- Front cover of a drone's camera ball; it holds the windows.
- Datum: the ball's centre; x to port, z up.
- Ball: radius 70 mm, with flat sides at x = ±58. A fork passes those sides at ±60.
- The rear half ends 27 mm ahead of the centre. Two lugs on it reach 9 mm further, outer faces at x = ±55.9. Each takes a 2.2 mm tapping screw 32 mm ahead of the centre; its head is 1.8 mm high.
- Lenses end 41 mm ahead of the centre.
- Windows, 1.5 mm thick, diameter at (x, z): 44 at (15, 16); 40 at (-2, -29); 16 at (-31, 28) and (-30, 7); 7 at (-15, 2); 11 at (33, -21).
- Air at 130 km/h, about 7 N; rain.
- 150 a year.

Six flat windows ask for a flat face. Cutting the ball 45 mm ahead of its centre gives a disc 107 mm across, just enough for the outer windows once its edge is rounded by 4 mm. The face is 3 mm thick, so its inside stays 1 mm clear of the lenses.

Each window lies flush in a recess 1.5 mm deep and 0.2 over its diameter, and is glued to a ledge 1.3 mm wide. The thinnest bridge between two windows is about 4 mm.

The shell behind is 2 mm thick and slips over the lugs with 0.1 mm to spare. Its screw holes have recesses 0.8 mm deep, which keep the heads 1 mm off the fork.

The two halves butt on a rim 2 mm wide, which would let rain in to the cameras if it were left dry. So the cover is fitted with a 1.5 mm bead of neutral-cure silicone on that rim and a dab under each screw head, pressed shut, and left overnight to cure. The silicone is cut to open the ball, and laid afresh to close it.

At 150 a year it is printed in ASA, face down, so that the face comes out flat. The window ledges then hang 1.5 mm above the bed, so the recesses are printed with support, which is broken out and the ledges scraped flat before the windows are glued in. Paint seals the layers.

The part in CadQuery (millimetres):

```python
"""Ball front."""

import cadquery as cq

FIT = 0.1  # gap round each window, on the radius
PASS = 2.4
BALL_R, BALL_WALL, BALL_FLAT, BALL_FACE, BALL_SPLIT = 70, 2, 58, -45, -27
WINDOWS = dict(zoom=(15, 16, 44), thermal=(-2, -29, 40), sender=(-31, 28, 16), receiver=(-30, 7, 16), pointer=(-15, 2, 7), wide=(33, -21, 11))  # x, z, diameter
GLASS = 1.5
FACE_T = 3
BALL_SCREW_Y = -32


def ball(inset, face):
    block = cq.Workplane("XY").box(2 * (BALL_FLAT - inset), 200, 200).translate((0, face + 100, 0))
    return (
        cq.Workplane("XY")
        .sphere(BALL_R - inset)
        .rotate((0, 0, 0), (0, 1, 0), 90)
        .intersect(block)
    )


outside, inside = ball(0, BALL_FACE), ball(BALL_WALL, BALL_FACE + FACE_T)
front = outside.faces("<Y").edges().fillet(4).cut(inside)

# this rim is bedded in silicone
front = front.intersect(cq.Workplane("XY").box(200, 100, 200).translate((0, BALL_SPLIT - 50, 0)))

for x, z, d in WINDOWS.values():
    window = cq.Workplane("XZ", origin=(x, BALL_FACE, z))
    front = front.cut(window.circle(d / 2 + FIT).extrude(-GLASS))
    front = front.cut(window.circle(d / 2 - 1.2).extrude(-FACE_T))

for s in (1, -1):
    screw = cq.Workplane("YZ", origin=(s * (BALL_FLAT - 0.8), BALL_SCREW_Y, 0))
    front = front.cut(screw.circle(PASS / 2).extrude(2, both=True))
    front = front.cut(screw.circle(2.4).extrude(s * 2))

result = front
```
